- Needed: 480 a year, for the plug bay in the rear cap of a joint motor.
- Job: guide two plugs into their sockets, and keep the motor's winding out of reach of plugs and loose strands.
- Datum: the motor housing's end face, z = 0, with the axis at x = y = 0. The cap lies below.
- The cap has a slot 35 mm wide, centred on x = 0 and open at the rim, 88 mm in diameter. Its floor lies at z = −7.6 and is itself open between x = −16 and 16.
- A round circuit board, 72 mm across, fills z = 0 to −1.6.
- Under it sit two sockets, 15 wide and 5.2 high, at x = ±8, with mouths at y = −33 facing outward.
- The winding is live at 48 V, and lies above z = 0. Only its three pins come down through the board, to z = −4.5, at y = 27 to 32.
- No load beyond a plug pushed askew.

This is an insulating roof with two side walls, printed in one piece from PA12 powder. Nylon keeps the 48 V winding apart from the plugs.

The roof is 1.3 mm thick, from z = −0.3 to −1.6. Its underside is flush with the board's, so a plug slides under both without meeting a step. The inner edge follows the board at 0.2 mm, and the outer edge follows the 88 mm case.

The walls are also 1.3 mm thick and stand on the ledges beside the floor's opening. Their inner faces lie at x = ±16. The sockets reach x = ±15.5, so 0.5 mm remains on each side to steer a plug. Over the walls the piece measures 34.6 mm, which drops into the 35 mm slot. It is bonded there with silicone, which also seals the joints round the sockets, and so keeps loose strands from the winding's pins under the board. It must also fill the roof's two gaps to the winding itself: 0.2 mm along the board, and 0.3 mm up to the motor housing, for which a bead is laid on the roof before the cap goes on.

The part in CadQuery (millimetres):

```python
"""Medium cable gate. It is drawn from the motor housing's end face, z = 0, and not from the seat of the actuator's case."""

import cadquery as cq

RELIEF = 0.2  # keeps the second of two faces from bearing

case = 88  # outside diameter
board = 72  # diameter of the driver
cap = 9  # height of the rear cap
bay = 16  # half the width of its opening for the plugs

CAP_FLOOR = 1.4
GATE_WALL = 1.3
BOARD = 1.6

floor, half = CAP_FLOOR - cap, bay + GATE_WALL
corner = (0, -case, floor)

gate = (
    cq.Workplane("XY", origin=(0, 0, floor))
    .circle(case / 2)
    .circle(board / 2 + RELIEF)
    .extrude(GATE_WALL - BOARD - floor)
    .intersect(cq.Workplane("XY", origin=corner).box(2 * half, case, cap, centered=(True, False, False)))
    .cut(cq.Workplane("XY", origin=corner).box(2 * bay, case, -BOARD - floor, centered=(True, False, False)))
)

result = gate
```
